The job is the inner sheet of a servo motor's stator, the part that carries twelve teeth. All sizes are from the motor's axis.

The rotor is 49 mm across and needs 0.5 mm of air. Ready-wound coil formers slide onto the teeth from outside; their passage is 7.9 mm wide and they sit from radius 26.7 mm outward. A warm yoke then goes over the teeth. Its inner flats lie at 40.5 mm, each with a socket 1.5 mm deep that narrows from 5 to 3 mm, and it must grip when cold.

The stack is 64 mm high and has to hold together before the yoke is on. The field alternates at up to 333 Hz. Quantity follows from the sheet you choose, for 10,000 motors a year.

At 333 Hz solid iron would heat up, so the stack is 128 sheets of 0.5 mm M400-50A. That is 1.28 million blanks a year, which calls for a fast stamping die. The strip's coating bonds the sheets when the stack is baked.

Each tooth is 7.5 mm wide, 0.2 mm clear a side in the former. Toward the bore it widens to 9.5 mm, which spreads the flux and stops the former.

Twelve loose teeth would each need placing. Instead, bridges 0.5 mm wide tie them together at the 50 mm bore. They let some flux leak past the coils, but have only a fifteenth of a tooth's width and soon saturate.

The outer ends carry tenons that taper from 5 to 3 mm. They stand 0.015 mm further out than the sockets, so the yoke clamps them as it cools.

The model, in build123d:

```python
"""Tooth lamination."""

from functools import cache
from build123d import *

TEETH = 12
SHEET = 0.5
STATOR_BORE = 50
BRIDGE = 0.5
TOOTH_W, SHOE_R, SHOE_W, SHOE_BACK, YOKE_IN = 7.5, 25.3, 9.5, 26.7, 40.5
TENON_NECK = 5
TENON_END = 3
TENON_L = 1.5
TENON_GRIP = 0.015


def mirrored(points):
    return [(u, -v) for u, v in points] + points[::-1]


@cache
def make_tooth_lamination():
    # the twelve teeth hang together by thin bridges at the bore instead of being loose segments
    end = YOKE_IN + TENON_GRIP
    flank = [(SHOE_R - 2, SHOE_W / 2 - 0.5), (SHOE_R, SHOE_W / 2), (SHOE_BACK, TOOTH_W / 2), (end, TOOTH_W / 2),
             (end, TENON_NECK / 2), (end + TENON_L, TENON_END / 2)]
    with BuildPart() as lamination:
        with BuildSketch():
            Circle(STATOR_BORE / 2 + BRIDGE)
            with PolarLocations(0, TEETH):
                Polygon(*mirrored(flank), align=None)
            Circle(STATOR_BORE / 2, mode=Mode.SUBTRACT)
        extrude(amount=SHEET)
    return lamination.part


result = make_tooth_lamination()
```
